Design the wall of an upright tank that holds 80 litres of epoxy resin, 1.4 kg per litre, on a moving vehicle, with some room left above the resin for sloshing. It stands on a flat stainless floor and carries a flat rim at its top edge for a lid; from the tank's middle, frame tubes are 235 mm away fore and aft and 238 mm to the side. The hood is 588 mm above the floor, and the lid with its knob takes 30 mm of that. Solvent is used to clean the inside, and 100 are needed a year.

Room decides the size. A bore of 450 mm and a height of 540 give 85.9 litres, so 80 litres stand 503 mm deep with 37 mm to spare. With a 425 mm bore the same height would hold only 76.6.

The outer radius is 226.5 mm, which leaves 9 mm to the nearest frame tubes. With 30 mm for lid and knob, the top stays 18 mm under the hood.

A round wall has no corners where resin can set, and it carries pressure in plain tension: 6.9 kPa × 225 / 1.5 = 1 MPa. So the 1.5 mm sheet isn't there for pressure; it is stiff enough to roll and weld. The material is 304 for the solvent, laser cut, rolled, seam welded and passivated.

CAD program (build123d, mm):

```python
"""Resin tank shell."""

from build123d import *

SKIN = 1.5
TANK_HIGH = 540
RESIN_D = 450
ADD, CUT = Mode.ADD, Mode.SUBTRACT
UP = (0, 0, 1)


def facing(spot, way):
    return Plane(origin=spot, z_dir=way).location


def pegs(diameter, spots, way, length, mode=ADD):
    with Locations(*[facing(spot, way) for spot in spots]):
        Cylinder(diameter / 2, length, align=(Align.CENTER, Align.CENTER, Align.MIN), mode=mode)


def disc(diameter, z0, z1, mode=ADD):
    pegs(diameter, [(0, 0, min(z0, z1))], UP, abs(z1 - z0), mode)


bore = RESIN_D

with BuildPart() as shell:
    disc(bore + 2 * SKIN, 0, TANK_HIGH)
    disc(bore, 0, TANK_HIGH, CUT)

result = shell.part
```
